The lower side of a folding warning triangle carries a reflector and the hem of a cloth, and is the seat for the right side's pivot. Dimensions are from the left pivot and the front of the steel bar behind it.

- **Bar:** 5.2 mm pivot hole at 0; 5.5 mm hole at 40 mm and slot at 365 mm; 4.2 mm slot at 390 mm. The last three are 4 mm above the pivot line. A 12.5 mm access hole is at 405 mm. The bar is 1.5 mm thick, and its top edge is 12 mm above the pivot line.
- **Cloth:** 0.5 mm thick, with 5.2 mm holes at 40 and 365 mm.
- **Right side:** turns at 405 mm, its rear face 12.3 mm forward, leaning back 4.5°. A 5 mm rivet clamps it with 330 N through 10 mm washers, fitted from behind. The right side is 5.5 mm thick there, and the washers start 11.5 mm from the rivet's head.
- **Left side:** turns at 0 behind the bar, 3 mm thick at the same kind of rivet, which comes from the front through the lower side.
- **Tie to the bar:** a 4 mm rivet through the slot at 390 mm, the same as in the stand's legs: 6.16 mm grip, head behind the bar, a 9 mm washer 0.8 mm thick in front.
- **Acrylic lens:** 29 mm wide, 5.5 mm thick, with an 11.4 mm hole at 0. It ends at 382 mm on the centre line, cut parallel to the right side. Its back must stay dry.
- At most 5 mm of edging outside its 25.7 mm prism band.
- 10 N down at each pivot.
- Tools without moving cores; 300,000 a year.

A sealed joint to acrylic points to ABS, which welds to it. The arm is an injection-moulded tray, 34 mm wide and 7 mm thick, with a 1.5 mm floor and about 4.1 mm of edging outside the prisms. An 11 mm boss locates the lens by its hole.

Pads 1.5 mm high hold the tray off the bar and leave room for the cloth's hem. Two 5 mm pegs pass through the hem into the bar, so the cloth cannot slip off.

The right-hand boss is 16 mm across and ends in a face leaning 4.5°, which sets the other side's angle without any fitting. It is cored from front and back to a 3 mm web. That keeps the walls even, leaves a pocket for the washers, and needs only fixed pins in a two-plate tool.

CAD program (FreeCAD, mm):

```python
"""Bottom arm. Its tail's boss ends in a leaning seat for the right arm.

x runs from the left pivot to the tail, y up and z forward. z = 0 is the tray's back, 1.5 mm in front of the bar.
"""

import FreeCAD as App
import Part
from FreeCAD import Vector
from math import cos, radians, sin, tan

SIDE = 405  # between the pivots, equilateral
DRAFT = 1
ARM_W, ARM_T, RIM, END_WALL, LAP_PLAY = 34, 7, 2.3, 1.8, 0.2
FLOOR = 1.5
HOLE = 5.4
BOSS_D, SEAT = 11, 5.5
TAIL_END, TAIL_R = 12.5, 6  # the tail ends behind the next arm, this far from the pivot
TAIL_D, CORE_D, WEB = 16, 11.5, 3  # a tail's boss, cored for the washers up to the web that the rivet holds
TIE_X, TIE_Y, TIE_HOLE = SIDE - 15, 4, 4.2  # for the sheet in the right arm, for the bar in the bottom arm
POCKET_END = SIDE - (ARM_W / 2 + LAP_PLAY + END_WALL) / sin(radians(60))  # just short of the next arm's edge
RIGHT_GAP, LEAN = 3.8, 4.5  # it folds in front of the bottom arm; its pivot leans back, so it rises behind the left arm
PAD, PAD_D, TIE_PAD = 1.5, 14, 10  # they leave room for the sheet's hem between arm and bar
PEG_PITCH, PEG_D, PEG_H = 325, 5, 2.8  # through the hem into the bar
LENS_PLAY = 0.2
LENS_R = 2
BAR_T = 1.5
BAR_ABOVE = 12
# The stand's legs and hinge blocks only set LEG_GRIP, the grip of the leg rivet, which also ties this arm to the bar
BLOCK_W = 31
BLOCK_H = 9.6
LEG_Y = 8.5
SLOT_H = 2.3
SLOT_DRAFT = 1.2
LEG_W = 12
LEG_T = 2
LEG_OPEN = 108
SPLAY = radians(LEG_OPEN - 90)
STOP_X = LEG_W / 2 / cos(SPLAY) + (BLOCK_W / 2 - LEG_Y) * tan(SPLAY)  # where the open leg's edge leaves its stop
JAW_Z = SLOT_H / 2 + STOP_X * tan(radians(SLOT_DRAFT))  # of the lower jaw, at the rivet
LEG_SPRING = (10, 4.2, 0.6)
FITTED = 0.06
SMALL = (9, 4.3, 0.8)
STACK = SEAT + PAD + BAR_T + WEB  # from a corner rivet's head to its washers
LEG_STACK = LEG_T + LEG_SPRING[2] + FITTED  # from a leg rivet's head to the lower jaw
LEG_GRIP = LEG_STACK + BLOCK_H / 2 - JAW_Z + 0.03
RISE = STACK - SEAT - WEB / 2  # from the middle of the bottom arm's web to the face that the right arm turns on
LEAN_Z = ARM_T + RIGHT_GAP - RISE
LEANING = App.Placement(Vector(SIDE, 0, LEAN_Z), App.Rotation(Vector(1, 0, 0), -LEAN))


def cut_at(x, y, angle=30):
    """The point at y of a cut across the arm through x; at 30 degrees it is parallel to the next arm."""
    return (x - y * tan(radians(angle)), y)


def tail_corners(grow=0):
    """The three corners of the tail, from the lower edge to the upper one."""
    w, end = ARM_W / 2 + grow, TAIL_END + grow
    c, s = cos(radians(30)), sin(radians(30))
    return [
        cut_at(SIDE + end / s, -w, -60),
        (SIDE + end * (c + s), end * (s - c)),
        cut_at(SIDE + end / c, w),
    ]


def path(points, corner, z):
    """The edges at z from the first point to the last, with the corners between them rounded."""
    points = [Vector(x, y, z) for x, y in points]
    edges, start = [], points[0]
    for before, point, after in zip(points, points[1:], points[2:]):
        a = (before - point).normalize()
        b = (after - point).normalize()
        half = a.getAngle(b) / 2
        arc_start = point + a * (corner / tan(half))
        arc_end = point + b * (corner / tan(half))
        middle = point + (a + b).normalize() * (corner / sin(half) - corner)
        edges.append(Part.LineSegment(start, arc_start).toShape())
        edges.append(Part.Arc(arc_start, middle, arc_end).toShape())
        start = arc_end
    edges.append(Part.LineSegment(start, points[-1]).toShape())
    return edges


def strip(width, corners, corner, z):
    """An outline that is round about the head and ends in the given corners."""
    r = width / 2
    head = Part.Arc(Vector(0, r, z), Vector(-r, 0, z), Vector(0, -r, z)).toShape()
    return Part.Wire(path([(0, -r), *corners, (0, r)], corner, z) + [head])


def arm_outline(inset, z):
    return strip(ARM_W - 2 * inset, tail_corners(-inset), TAIL_R - inset, z)


def lens_outline(inset, z):
    w = ARM_W / 2 - RIM - inset
    end = POCKET_END - inset / cos(radians(30))
    return strip(2 * w, [cut_at(end, -w), cut_at(end, w)], LENS_R + LENS_PLAY - inset, z)


def tail_outline(inset, z):
    w = ARM_W / 2 - RIM - inset
    wall_end = POCKET_END + (RIM + inset) / cos(radians(30))
    low, high = cut_at(wall_end, -w), cut_at(wall_end, w)
    edges = path([low, *tail_corners(-RIM - inset), high], TAIL_R - RIM - inset, z)
    wall = Part.LineSegment(Vector(*high, z), Vector(*low, z)).toShape()
    return Part.Wire(edges + [wall])


def tie_outline(inset, z):
    x, y = RIM / 2 - inset, (ARM_W - 6) / 2 - inset
    return Part.makePolygon(
        [Vector(-x, -y, z), Vector(x, -y, z), Vector(x, y, z), Vector(-x, y, z), Vector(-x, -y, z)]
    )


def rib_outline(inset, z):
    x, y = RIM / 2 - inset, (ARM_W - 8) / 2 - inset
    return Part.Wire(path([(0, -y), (x, -y), (x, y), (-x, y), (-x, -y), (0, -y)], 0.5 - inset, z))


def drafted(outline, foot, top, draft=DRAFT):
    """A drafted solid with its full outline at foot; top may lie below foot."""
    inset = abs(top - foot) * tan(radians(draft))
    return Part.makeLoft([outline(0, foot), outline(inset, top)], True, True)


def fillet_at(solid, z, radius):
    """Rounds all edges that lie at z."""
    edges = [e for e in solid.Edges if all(abs(v.Z - z) < 1e-4 for v in e.Vertexes)]
    return solid.makeFillet(radius, edges)


def post(x, y, d, foot, top):
    """A drafted round, d across at its foot; top may lie below foot."""
    h = abs(top - foot)
    return Part.makeCone(d / 2, d / 2 - h * tan(radians(DRAFT)), h, Vector(x, y, foot), Vector(0, 0, top - foot))


def leaning_box(width, foot, height):
    """A square block about the leaning pivot, from foot up along it."""
    box = Part.makeBox(width, width, height, Vector(-width / 2, -width / 2, foot))
    box.Placement = LEANING
    return box


def tray():
    arm = drafted(arm_outline, ARM_T, 0)
    arm = fillet_at(arm, 0, 1)
    arm = fillet_at(arm, ARM_T, 0.5)

    # the lens pocket, and the cored tail behind a cross wall
    for outline in (lens_outline, tail_outline):
        arm = arm.cut(fillet_at(drafted(outline, ARM_T, FLOOR), FLOOR, 0.3))

    # ties the tail's boss to the rim
    tie = drafted(tie_outline, FLOOR, SEAT, DRAFT / 2).translated(Vector(SIDE, 1, 0))
    return arm.fuse(tie).fuse(post(0, 0, BOSS_D, FLOOR, SEAT))


boss = post(SIDE, 0, TAIL_D, FLOOR, 2 * ARM_T).cut(leaning_box(2 * TAIL_D, RISE, TAIL_D))

arm = tray().fuse(boss)
arm = arm.fuse(post(TIE_X, TIE_Y, TIE_PAD - 1, FLOOR, LEG_GRIP - SMALL[2] - PAD - BAR_T))
for x, y, d in ((0, 0, PAD_D), (SIDE, 0, TAIL_D), (TIE_X, TIE_Y, TIE_PAD)):
    arm = arm.fuse(post(x, y, d, 0, -PAD))

# keeps the arm from rocking on the bar
arm = arm.fuse(drafted(rib_outline, 0, -PAD).translated(Vector(TIE_X, BAR_ABOVE - ARM_W / 2 + 3, 0)))
for s in (-1, 1):
    arm = arm.fuse(post((SIDE + s * PEG_PITCH) / 2, TIE_Y, PEG_D, 0, -PEG_H))

# from both sides, up to the leaning web
web = leaning_box(TAIL_D, -WEB / 2, WEB)
for end in (-PAD, 2 * ARM_T):
    arm = arm.cut(post(SIDE, 0, CORE_D, end, LEAN_Z).cut(web))

for x, y, d in ((0, 0, HOLE), (SIDE, 0, HOLE), (TIE_X, TIE_Y, TIE_HOLE)):
    arm = arm.cut(Part.makeCylinder(d / 2, 2 * PAD + 2 * ARM_T, Vector(x, y, -2 * PAD)))

result = arm.removeSplitter()
Part.show(result)
```
